Four small rollers keep a leg trainer's carriage from skewing between its two steel rails. Please design the roller.

It turns on a 6300 ball bearing (10 × 35 × 11 mm) on an M10 bolt. The bolt sits in a fork with 22 mm between its cheeks, and spacers centre the bearing there. From the bolt's axis it is 25 mm to the rail's flat running face, and we want 1 mm of play; the fork is slotted by 2 mm each way to set it. Behind the axis, the carriage tube is 37 mm away.

The bearing must not creep out sideways. When someone pushes with one leg, 150 mm off centre, 3.3 kN on a carriage with 670 mm between its rollers puts about 0.75 kN on one roller. It should run quietly on painted steel without stripping it. We need 6,000 a year.

Quiet running on paint calls for a plastic tread, and PA6 carries 0.75 kN on this width. The axis is 25 mm from the rail and the play is 1 mm, so the roller is Ø48. At 19 mm wide it clears each fork cheek by 1.5 mm.

The bearing is pressed into a seat bored 0.08 mm under its 35 mm ring. A shoulder that stands 3 mm inside the seat stops it on one side. A DIN 472 circlip in a 37 mm groove holds it on the other, so creep in the plastic cannot let it out.

The roller is turned from bar. Tread and seat are cut in one set-up, which keeps them concentric, and the play then stays the same through a turn. The tread's edges have 1.5 mm chamfers.

The part in CadQuery (millimetres):

```python
"""Side roller."""

import cadquery as cq

GUIDE_D = 48
GUIDE_W = 19
B6300 = (10, 35, 11)
BORE_CLIPS = {42: (44.5, 1.75, 1.85), 35: (37, 1.5, 1.6)}
ROLLER_LIP = 3
ROLLER_PRESS = 0.08


def length_of(d, start, end):
    return cq.Workplane("XY").workplane(offset=start).circle(d / 2).extrude(end - start)


d = GUIDE_D
width = GUIDE_W
bearing = B6300

_, seat, w = bearing
result = (
    length_of(d, -width / 2, width / 2)
    .edges("%CIRCLE")
    .chamfer(1.5)
    .cut(length_of(seat - 2 * ROLLER_LIP, -width, width))
    .cut(length_of(seat - ROLLER_PRESS, -w / 2, width))
    .cut(length_of(BORE_CLIPS[seat][0], w / 2, w / 2 + BORE_CLIPS[seat][2]))
)
```
